A palletizing robot's cabinet needs a cross beam at its rear that widens its stance and ties it to the floor. Measured from the beam's middle, two base rails, 100 mm wide and 50 mm high, are welded to its front face at 298 mm either side, level with it above and below; 40 mm square posts stand on it at 268 mm, and floor pads 120 mm long and 20 mm thick lie under it at 722 mm, each with a slot 24 mm wide for an M12 anchor whose nut is tightened from above. Each anchor point sees up to 1.5 kN up or down, the whole frame must pass a 1.8 m door, and 40 are needed a year.

The rails fix the height at 50 mm, so I take the same 100 × 50 × 3 box tube in S235, sawn to length and welded in. Beyond the rail's edge the beam is a cantilever of 722 − 348 = 374 mm. At 1.5 kN that is 561 N·m on a section modulus of 14.5 cm³, or 39 MPa.

The length is 1620 mm, which covers the pads out to 782 mm and leaves room in the door. Clamping an anchor across the hollow tube would crush it. So the lower wall has a 14 mm hole for the anchor, and the upper wall a 30 mm hole above it. Washer, nut and socket go in through the large hole, and the nut bears on the lower wall through its washer. The pad has to back it there, and with a slot of 24 mm it would not: the nut is only 18 mm across flats. Tightened to 50 N·m, the anchor pulls with some 20 kN. Half of that, 3 mm in from the slot's edge, would put 30 N·m on a strip of wall about 40 mm long and 3 mm thick, or 500 MPa, twice what S235 bears. So I ask the pads' designer to narrow the slots in these two pads to 16 mm before the frame is welded, and put a standard 24 mm washer under each nut. The slot's edge is then 8 mm from the anchor's axis, inside the nut's flats at 9 mm, and the 3 mm arm is gone. The washer rests over solid pad for 4 mm on either side, on some 100 mm² in all, and presses with 200 MPa, which S235 bears. Both holes lie where the bending has run out.

The part in build123d (millimetres):

```python
"""Outrigger beam. It runs along z from one end, so its middle is at z = BEAM_REACH; y is up in the frame."""

from build123d import *

RAIL_W = 100
RAIL_H = 50
TUBE_WALL = 3
BEAM_REACH = 810
ANCHOR_Y = 722
ANCHOR_D = 14
ANCHOR_ACCESS = 30
DOWN = (Align.CENTER, Align.CENTER, Align.MAX)
SIDES = (1, -1)


def drill(plane, points, d, depth):
    """Holes from a plane into the piece that is being built."""
    with Locations(*[plane.location * Pos(*point) for point in points]):
        Cylinder(d / 2, depth, align=DOWN, mode=Mode.SUBTRACT)


def tube(width, height, wall, length):
    """A length of rectangular tube, added to the piece that is being built."""
    with BuildSketch() as section:
        RectangleRounded(width, height, wall + 2)
        RectangleRounded(width - 2 * wall, height - 2 * wall, 2, mode=Mode.SUBTRACT)
    extrude(section.sketch, amount=length)


with BuildPart() as beam:
    tube(RAIL_W, RAIL_H, TUBE_WALL, 2 * BEAM_REACH)
    anchors = [(0, BEAM_REACH + side * ANCHOR_Y) for side in SIDES]
    drill(Plane.XZ.offset(RAIL_H / 2), anchors, ANCHOR_D, TUBE_WALL)
    drill(Plane.XZ.offset(TUBE_WALL - RAIL_H / 2), anchors, ANCHOR_ACCESS, TUBE_WALL)  # an anchor's washer and nut go through here, and bear on the lower wall over the pad

result = beam.part
```
